The lower end of a square carbon tow rod, 10 mm outside and 8 mm inside, is held between two steel cheeks by M3 cross screws 11.5 and 19 mm from a hinge pin; the tube itself starts 8 mm from that pin. This part must keep the screws from crushing the tube, and must also stop the hinge at both ends of its travel. For that, the hinged eye, 7 mm in radius and 7.8 mm thick, has a notch in one face, 3.9 mm deep and open down to a radius of 4.7 mm, whose ends are set for a stop 5 mm wide, and meet its floor in corners of 0.8 mm radius. When the eye is held upright by hand, the level rod rests on the stop: 0.33 kg, centred 1.4 m from the pin, so 4.5 N m. Up to 149 N pulls along the rod, under water; 150 a year.

Both jobs sit within a few millimetres of each other, so one piece does them. A 7.8 mm square block fills the tube with 0.1 mm of glue on each side, and runs from the tube's end to 26 mm from the pin, well past the second screw. Two 3.2 mm holes let the screws clamp on solid metal.

From its end a finger 5 × 3.6 mm reaches toward the pin, set off to the notched side. It ends at a radius of 4.9 mm, 0.2 clear of the notch's floor, with 0.15 mm free on each side of its thickness. Square end corners would run 0.07 mm into the notch's corner radii, and stop the hinge about 0.7° short at each end, so the two end edges that face the notch's ends have a 0.5 mm chamfer. The finger's flat sides then start 5.4 mm from the pin, beyond the radii, which end at 5.2.

At 4.5 N m the finger takes about 756 N some 2 mm from its root; bending there is 1,550 / 15 = 103 MPa, half of the 205 MPa at which annealed 316 yields. Such a small wet finger should still not wear or corrode, so I mill it from 316, then tumble and passivate it.

CAD program (CadQuery, mm):

```python
"""Rod plug. Fills the tube under the cross screws, and carries the hinge's stop."""

import cadquery as cq

GLUE_GAP = 0.1
PIVOT_BORE = 3.2
BUSH_T = 1
FORK_GAP, END_PLAY = 10, 0.2
EYE_T = FORK_GAP - END_PLAY - 2 * BUSH_T
NOTCH_DEPTH = 3.9
ROD_BORE = 8
ROD_FOOT, ROD_SCREWS = 8, (11.5, 19)
PLUG_L, STOP_W, STOP_T, STOP_R = 18, 5, 3.6, 4.9
STOP_CHAMFER = 0.5  # clears the notch's corner radii
ON_FLOOR = (True, True, False)
PLUG_W = ROD_BORE - 2 * GLUE_GAP
STOP_Y = EYE_T / 2 - NOTCH_DEPTH / 2

stop = (
    cq.Workplane("XY", origin=(0, STOP_Y, STOP_R))
    .box(STOP_W, STOP_T, ROD_FOOT - STOP_R, centered=ON_FLOOR)
    .edges("|Y and <Z")
    .chamfer(STOP_CHAMFER)
)
screw_holes = (
    cq.Workplane("XZ")
    .pushPoints([(0, z) for z in ROD_SCREWS])
    .circle(PIVOT_BORE / 2)
    .extrude(PLUG_W, both=True)
)
plug = (
    cq.Workplane("XY", origin=(0, 0, ROD_FOOT))
    .box(PLUG_W, PLUG_W, PLUG_L, centered=ON_FLOOR)
    .union(stop)
    .cut(screw_holes)
)

result = plug
```
